- Bearing for the shaft of a hand-set exhaust damper. One sits on each side of the duct, on a common axis.
- Duct: welded stainless tube, 150 outside and 147 inside, with a 20.2 mm hole on each side. Distances below are from the duct's axis.
- Shaft: 8 mm bright bar, turned through 90 degrees.
- The damper's round blade reaches 71.5.
- The duct's end flanges reach 107.5. A hand lever on the shaft sweeps past them at 112, just beyond the bearing's outer end.
- Outer ends: on the lever's side, a 3 mm quadrant that stops the lever is welded to the bearing, and a 1 mm washer lies between quadrant and lever. On the other side, a wave washer and lock nut on the shaft press on the bearing.
- Load: finger force on a 190 mm lever. The draught on the blade is about 2 N.
- Air with solvent vapour; no lubrication.
- 80 a year.

The lever sets the length. It must clear flanges that reach 107.5, so the boss ends at 108; quadrant and washer then hold the lever 4.5 clear of them. Its inner end is at 73, just through the duct's wall and 1.5 short of the blade. That makes it 35 long.

It is a plain sleeve of 304, drilled and parted from 20 mm bright bar. The bar's own surface fits the 20.2 hole, so the outside needs no turning, and the same steel welds to the duct.

The bore is 8.3. With an 8 mm shaft, that 0.3 of play lets two bosses 146 apart run freely after welding has pulled them slightly out of line. A bush or ball bearing would add a part for a shaft that is turned now and then by hand under a few newtons.

The part in build123d (millimetres):

```python
"""Damper boss."""

from build123d import *

DAMPER_BOSS = (73, 108)


def turn(*outline, mode=Mode.ADD):
    """Revolves an outline of (radius, height) about z."""
    with BuildSketch(Plane.XZ) as sketch:
        Polygon(*outline, align=None)
    revolve(sketch.sketch.faces(), Axis.Z, mode=mode)


def ring(outer, inner, z0, z1, mode=Mode.ADD):
    turn((inner / 2, z0), (outer / 2, z0), (outer / 2, z1), (inner / 2, z1), mode=mode)


PIECES = {}
SS304 = "stainless steel 304"


def title(make):
    return make.__name__.removeprefix("make_").replace("_", " ").capitalize()


def listed(entry):
    def enter(make):
        PIECES[title(make)] = entry if "bought" in entry else {"folder": make.__name__.removeprefix("make_"), **entry}
        return make
    return enter


def made(material=SS304, finish="stainless", **more):
    return listed({"material": material, "finish": finish, **more})


@made()
def make_damper_boss():
    with BuildPart() as part:
        ring(20, 8.3, *DAMPER_BOSS)
    return part.part


result = make_damper_boss()
```
